A drone's battery box hangs under its body, and this upright piece is one long side of it. From the middle of its lower edge, the body's underside is 177 mm up. M3 threads in the corner fittings wait at x = ±43 and ±127 mm, at heights of 5 and 172 mm, and one more for the end wall at x = 160, height 88.5 mm. Door fittings need M3 screws at x = −157 mm, at heights of 39, 61, 104 and 126 mm. It passes up to 350 N from the floor to the body, keeps an 11 kg pack inside and lets it cool; a lead 15 mm thick leaves at x = 63, height 41 mm. 400 a year.

The load is low for a panel this size, so mass and cooling decide. It is 1 mm carbon-epoxy sheet, listed as phenolic laminate, routed to 328 × 177 mm with all openings in the same set-up.

Four upper screws share 350 N, 88 N each, which is 29 MPa of bearing on 3 × 1 mm. Twelve upright slots of 64 × 11 mm let air reach the pack but are too narrow for it to pass. They stand in two rows at 42 mm pitch, leaving webs of 31 mm that run straight from floor to body. A cut through a row of slots still has about 245 mm² and sees 1.4 MPa.

The screws at ±43 and ±127 mm fall between or outside the slot columns, so each pulls on a full web. The lead's 24 mm hole lies on a slot and widens it, which costs less web than a separate hole; the webs beside it keep 24.5 mm. It takes a rubber grommet of 18 mm bore for 1 mm sheet, which the rim grips over 125° on each side of the slot. In a bare 17 mm hole the lead would lie on the corners where hole and slot meet, and carbon both cuts insulation and conducts, so vibration could short the pack. All screw holes are 3.4 mm.

CAD program (CadQuery, mm):

```python
"""Box side, drawn lying flat: x runs along it from the middle of the lower edge, y is the height."""

import cadquery as cq

PLATE_T = 2
PANEL_T = 1
CLEAR = {3: 3.4, 4: 4.5}
ARM_Z = 698
BODY_GAP = 58
DECK_Z = ARM_Z - BODY_GAP / 2
BELLY_Z = DECK_Z - PLATE_T
BOX_L = 328
BOX_Z = 490
VENT_W, VENT_L, VENT_PITCH, VENT_COUNT, VENT_ROWS = 11, 64, 42, 6, (46, 123)
LEAD_HOLE_D, LEAD_HOLE_Z = 24, 41  # takes a rubber grommet of 18 mm bore
BLOCK_SCREW_Z = 5
BLOCKS_X = (-127, -43, 43, 127)
BACK_X = 155
FITTINGS_Z = (50, 115)
FITTING_PITCH = 22
FITTING_IN = 7
BOX_H = BELLY_Z - BOX_Z
FITTING_HOLES_Z = [z + s * FITTING_PITCH / 2 for z in FITTINGS_Z for s in (-1, 1)]

vents = [((k - (VENT_COUNT - 1) / 2) * VENT_PITCH, z) for k in range(VENT_COUNT) for z in VENT_ROWS]
screws = [
    *[(x, z) for x in BLOCKS_X for z in (BLOCK_SCREW_Z, BOX_H - BLOCK_SCREW_Z)],
    *[(FITTING_IN - BOX_L / 2, z) for z in FITTING_HOLES_Z],
    (BACK_X + BLOCK_SCREW_Z, BOX_H / 2),
]

side = (
    cq.Workplane("XY")
    .box(BOX_L, BOX_H, PANEL_T, centered=(True, False, False))
    .faces(">Z")
    .workplane(origin=(0, 0, 0))
    .pushPoints(vents)
    .slot2D(VENT_L, VENT_W, 90)
    .cutThruAll()
    .pushPoints([(1.5 * VENT_PITCH, LEAD_HOLE_Z)])
    .hole(LEAD_HOLE_D)
    .pushPoints(screws)
    .hole(CLEAR[3])
)

result = side
```
